Below the robot's shoulder the arm twists about its own length. Design the rotating spindle that carries the elbow.

Datum: the lower face of a fixed housing 14 mm thick, positive upward. Two flanged bearings with a 10 mm bore sit in it. Their inner rings reach down to -1 and up to 15. The elbow's bridge hangs underneath, with its top face at -10, a 10 mm centring bore and three M4 screws on a 22 mm circle, which enter 8 mm. The drive is an 18-tooth pinion of module 0.8, on an axis 28 mm away, from -1 to -8. A sensor stands on the housing. Its 4 mm shaft, with a flat, reaches down to 2, and a key can get in from the side at 7.

Peak loads: 4.1 N m of twist, and 9.3 N m of bending at the lower bearing. 4 a year.

The pinion fixes the gear: 2 x 28 / 0.8 - 18 = 52 teeth. I cut them directly on the spindle, so there is no joint between gear and shaft to work loose. The gear is 6 mm wide, from -8 to -2, and lies within the pinion's length.

Under it a 2 mm hub reaches the bridge's face, and a short pilot enters its bore. Three M4 threads run through gear and hub, which gives the screws their full 8 mm.

The journal is 10 mm. The 9.3 N m of bending gives about 97 MPa in it at the lower bearing, even with the sensor's bore, and stainless 303 carries that. A shoulder bears on the lower ring. Above the upper one come a 0.5 mm shim, which sets the play, and a circlip.

The sensor's shaft goes into a 4 mm bore and is held by an M3 set screw at 7, where the key reaches. The blank is turned, and then hobbed.

CAD program (CadQuery, mm):

```python
"""Twist spindle."""

import math
import cadquery as cq

SHIM = (10, 16, 0.5)
BEARINGS = {"6005": (25, 47, 12, 32, None), "6805": (25, 37, 7, 28.8, None), "6802": (15, 24, 5, 17.9, None), "6902": (15, 28, 7, 19.2, None),
            "F6805": (25, 37, 7, 28.8, (39, 1.5)), "F6800": (10, 19, 5, 12.8, (21, 1))}  # bore, outside, width, inner ring, flange
CIRCLIP = (9.6, 12.8, 1)  # DIN 471 for a shaft of 10: groove, outside, thickness
SLIP = 0.05
POT_SHAFT = (4, 12)
TWIST_TOP = 116
TWIST_T = 14
SPUR_MODULE = 0.8
TWIST_TEETH = (18, 52)
SPUR_FACE = 6
BACKLASH = 0.08
BRIDGE_TOP = 140
BRIDGE_PCD = 22


def polar(radius, degrees):
    return (radius * math.cos(math.radians(degrees)), radius * math.sin(math.radians(degrees)))


def turned(*profile):
    """A body of revolution about z, from (diameter, z) points round its section."""
    return cq.Workplane("XZ").polyline([(d / 2, z) for d, z in profile]).close().revolve(360, (0, 0, 0), (0, 1, 0))


def flank(module, teeth, thinning):
    """Points (radius, half angle) up an involute flank of 20 degrees, from root to tip."""
    pitch = module * teeth / 2
    base, root, tip = pitch * math.cos(math.radians(20)), pitch - 1.25 * module, pitch + module

    def half(r):
        roll = math.acos(min(base / r, 1))
        return math.degrees((math.pi * module / 2 - thinning) / 2 / pitch + math.tan(math.radians(20)) - math.radians(20) - math.tan(roll) + roll)

    low = max(base, root + 0.1 * module)
    return [(r, half(r)) for r in (root, low, (low + tip) / 2, tip)]


def spur(teeth, z0, z1):
    """A spur gear from z0 to z1, with a tooth on +x."""
    side = flank(SPUR_MODULE, teeth, BACKLASH)
    section = cq.Workplane("XY", origin=(0, 0, z0))
    for k in range(teeth):
        up, down = ([polar(r, 360 * k / teeth + way * a) for r, a in side] for way in (-1, 1))
        section = section.lineTo(*up[0]) if k else section.moveTo(*up[0])
        section = (
            section.lineTo(*up[1])
            .threePointArc(up[2], up[3])
            .lineTo(*down[3])
            .threePointArc(down[2], down[1])
            .lineTo(*down[0])
        )
    return section.close().extrude(z1 - z0)


def spindle_blank(teeth, housing, hub):
    """A gear under a journal for two flanged bearings, a shim and a circlip; the housing's lower face is z = 0."""
    journal, clip = BEARINGS["F6800"][0], housing + 1 + SHIM[2]
    low = -2 - SPUR_FACE
    body = turned(
        (0, low - hub - 3), (journal - 1, low - hub - 3), (journal - SLIP, low - hub - 2.5), (journal - SLIP, low - hub),
        (BRIDGE_PCD + 8, low - hub), (BRIDGE_PCD + 8, -2), (journal + 2, -2), (journal + 2, -1), (journal, -1),
        (journal, clip), (CIRCLIP[0], clip), (CIRCLIP[0], clip + 1.1), (journal, clip + 1.1), (journal, clip + 2), (journal - 1, clip + 2.5), (0, clip + 2.5),
    )
    return body.union(spur(teeth, low, -2))


TWIST_HUB = BRIDGE_TOP - TWIST_TOP - TWIST_T - 2 - SPUR_FACE
BRIDGE_SCREWS = (0, 120, 240)

bridge_holes = (
    cq.Workplane("XY", origin=(0, 0, -2))
    .pushPoints([polar(BRIDGE_PCD / 2, a) for a in BRIDGE_SCREWS])
    .circle(4 / 2)
    .extrude(-(SPUR_FACE + TWIST_HUB))
)
pot_bore = cq.Workplane("XY", origin=(0, 0, TWIST_T + 3.5 + SHIM[2])).circle(POT_SHAFT[0] / 2).extrude(-17)
cross_hole = cq.Workplane("YZ", origin=(0, 0, TWIST_T / 2)).circle(3 / 2).extrude(BEARINGS["F6800"][0])

spindle = (
    spindle_blank(TWIST_TEETH[1], TWIST_T, TWIST_HUB)
    .cut(bridge_holes)
    .cut(pot_bore)
    .cut(cross_hole)
)

result = spindle
```
